Inside a robot's wrist, a small servo motor drives a strain-wave gear from above, and one piece must join and centre them. The gear's upper flange face is the datum. It is 93 mm across, with a pilot 56 mm across and 5 mm high, and eight 5.5 mm holes on an 82 mm circle for M5 screws that go on into the support below. The motor's face belongs 21 mm above the datum. Its frame is 60 mm square, its pilot 50 mm across and 3 mm high, and its four M4 screws lie on a 70 mm circle. A rotating hub, 23 mm across, rises 16 mm on the axis. The surrounding housing is bored to 98 mm. The motor weighs 1.9 kg and reacts with 1.3 N m; splashes can reach the joint, and the gear's grease must stay in. Make 200 a year.

This is a ring with two centring bores, so I turn it from 6061 and then drill it. A 56 mm bore takes the gear's pilot and is 5.5 mm deep, half a millimetre more than the pilot, so the flange faces meet. Above it a 50 mm bore centres the motor and leaves the hub ample room.

The outside follows the gear's 93 mm flange and clears the housing by 2.5 mm all round. Eight M5 screws run through the plate and the gear's flange, clamping both at once. Their heads lie beside the motor's square frame, so they can be reached with the motor on. The motor has its own four M4 threads, 10 mm deep.

An O-ring in the lower face keeps grease in and splashes out at the gear. With that one alone, the joint with the motor would leak both ways, so the upper face has a groove too. It takes a 53 x 2 mm O-ring, and is 52.5 mm across inside, 57.8 mm outside and 1.5 mm deep. The 60 mm frame just covers it, with 1.1 mm to spare at the middle of each side. The bore is also open to the motor's shaft, and without a seal there grease can get into the motor. I ask whoever orders the motor for one with a seal on its 14 mm shaft. The seal must stay within the motor's pilot, as the hub turns only 2 mm below. The plate is left unpainted.

The part in build123d (millimetres):

```python
"""J4 motor plate."""

import math
from typing import NamedTuple
from build123d import *

LEAD = 0.5  # lead-in chamfers
POINT = 140
PITCH = {3: 0.5, 4: 0.7, 5: 0.8, 6: 1, 8: 1.25, 10: 1.5, 12: 1.75}
CLEAR = {3: 3.4, 4: 4.5, 5: 5.5, 6: 6.6, 8: 9, 10: 11}
GROOVE = (2.65, 1.5)  # width and depth of a groove for an O-ring of 2 mm cord


def sin(angle):
    return math.sin(math.radians(angle))


def cos(angle):
    return math.cos(math.radians(angle))


def tan(angle):
    return math.tan(math.radians(angle))


def polar(r, angle):
    return r * cos(angle), r * sin(angle)


def ring(d, count, start=0):
    """Places on a bolt circle."""
    return [polar(d / 2, start + 360 * k / count) for k in range(count)]


def level(z, out=1, at=(0, 0)):
    """A level face that looks up (1) or down (-1)."""
    return Plane((*at, z), (1, 0, 0), (0, 0, out))


class Holes(NamedTuple):
    """A pattern of holes in a face. kind: drill, tap (depth is the thread's) or ream. sunk: a counterbore's diameter and depth, or a countersink's diameter."""
    face: Plane
    at: list
    d: float
    depth: float
    kind: str = "drill"
    through: bool = False
    sunk: tuple = ()
    pitch: float = 0
    point: float = POINT

    @property
    def lead(self):
        return self.pitch or PITCH[self.d]

    @property
    def drill_d(self):
        return {"drill": self.d, "ream": self.d - 0.25, "tap": self.kind == "tap" and round((self.d - self.lead) * 20 + 0.01) / 20}[self.kind]

    @property
    def drill_depth(self):
        """To the end of the full diameter."""
        return self.depth + (0.5 if self.through else 3 * self.lead if self.kind == "tap" else 2 if self.kind == "ream" else 0)

    def seats(self, lift=0):
        """Where the screws' heads bear."""
        return [self.face.location * Pos(u, v, lift - (self.sunk[1] if len(self.sunk) == 2 else 0)) for u, v in self.at]


def outline(corners):
    """A sketch through corners (u, v); a third number rounds that corner."""
    with BuildSketch(mode=Mode.PRIVATE) as sketch:
        Polygon(*[c[:2] for c in corners], align=None)
        for u, v, *r in corners:
            if r:
                fillet(sketch.vertices().sort_by_distance((u, v, 0))[0], r[0])
    return sketch.sketch


def spin(profile, plane=Plane.XY, at=((0, 0),), mode=Mode.ADD):
    """Revolves corners (radius, height) about a plane's normal, at each place."""
    with BuildPart(mode=Mode.PRIVATE) as lump:
        revolve(outline(profile).moved(Plane.XZ.location), Axis.Z)
    add([lump.solid().moved(plane.location * Pos(u, v)) for u, v in at], mode=mode)


def drill(*patterns):
    for h in patterns:
        r, core, end = h.d / 2, h.drill_d / 2, h.drill_depth
        mouth = [(r, 2)] if not h.sunk else [(h.sunk[0] / 2 + 1, 1), (r, r - h.sunk[0] / 2)] if len(h.sunk) == 1 else [(h.sunk[0] / 2, 4), (h.sunk[0] / 2, -h.sunk[1]), (r, -h.sunk[1])]
        foot = [(r, -end), (0, -end)] if h.through else [(r, -h.depth)] * (core < r) + [(core, -h.depth)] * (core < r) + [(core, -end), (0, -end - core / tan(h.point / 2))]
        spin([(0, mouth[0][1]), *mouth, *foot], h.face, h.at, Mode.SUBTRACT)


def tube(bore_d, d, z0, z1, edge=0):
    """The profile of a ring, its outer corners chamfered."""
    outer = [(d / 2 - edge, z0), (d / 2, z0 + edge), (d / 2, z1 - edge), (d / 2 - edge, z1)] if edge else [(d / 2, z0), (d / 2, z1)]
    return [(bore_d / 2, z0), *outer, (bore_d / 2, z1)]


class Servo(NamedTuple):
    frame: float
    pilot: float
    pilot_h: float
    pcd: float
    screw: int
    shaft: float
    shaft_l: float
    key: tuple  # width and length, DIN 6885 A
    end_screw: int
    flange: float
    body: float  # to the encoder's cap
    length: float
    notch: float  # of the corners, for the screws
    plugs: tuple  # kind, height and turn of the power plug and of the encoder plug

    @property
    def large(self):
        return self.frame > 100

    @property
    def holes(self):
        return ring(self.pcd, 4, 45)


J4_MOTOR = Servo(60, 50, 3, 70, 4, 14, 30, (5, 20), 5, 8, 155, 186, 10, (("long", 105, 270), ("small", 175, 270)))


def groove(d, z, out=1):
    """Corners of a face groove at height z for an O-ring of bore d, from its inner wall to its outer."""
    r = d / 2 - 0.25
    return [(r, z), (r, z - out * GROOVE[1]), (r + GROOVE[0], z - out * GROOVE[1]), (r + GROOVE[0], z)]


WAVE_D, WAVE_FLANGE = 93, 9
WAVE_PILOT, WAVE_PILOT_H = 56, 5
WAVE_HOLES = ring(82, 8, 22.5)
WAVE_MOTOR_Z = 30
J4_PLATE_H = WAVE_MOTOR_Z - WAVE_FLANGE  # its face on the reducer is z = 0
J4_PLATE_PROFILE = [(J4_MOTOR.pilot / 2, WAVE_PILOT_H + 0.5), (WAVE_PILOT / 2, WAVE_PILOT_H + 0.5), (WAVE_PILOT / 2, LEAD), (WAVE_PILOT / 2 + LEAD, 0), *tube(0, WAVE_D, 0, J4_PLATE_H, LEAD)[1:-1],
                    (J4_MOTOR.pilot / 2 + LEAD, J4_PLATE_H), (J4_MOTOR.pilot / 2, J4_PLATE_H - LEAD)]
J4_PLATE_O_RING = WAVE_PILOT + 4
J4_PLATE_MOTOR_O_RING = J4_MOTOR.pilot + 3  # in the upper face, within the motor's frame
J4_PLATE_HOLES = Holes(level(J4_PLATE_H), WAVE_HOLES, CLEAR[5], J4_PLATE_H, through=True)
J4_PLATE_THREADS = Holes(level(J4_PLATE_H), J4_MOTOR.holes, J4_MOTOR.screw, 10, "tap")

with BuildPart() as plate:
    spin(J4_PLATE_PROFILE)
    spin(groove(J4_PLATE_O_RING, 0, -1), mode=Mode.SUBTRACT)
    spin(groove(J4_PLATE_MOTOR_O_RING, J4_PLATE_H), mode=Mode.SUBTRACT)
    drill(J4_PLATE_HOLES, J4_PLATE_THREADS)

result = plate.part
```
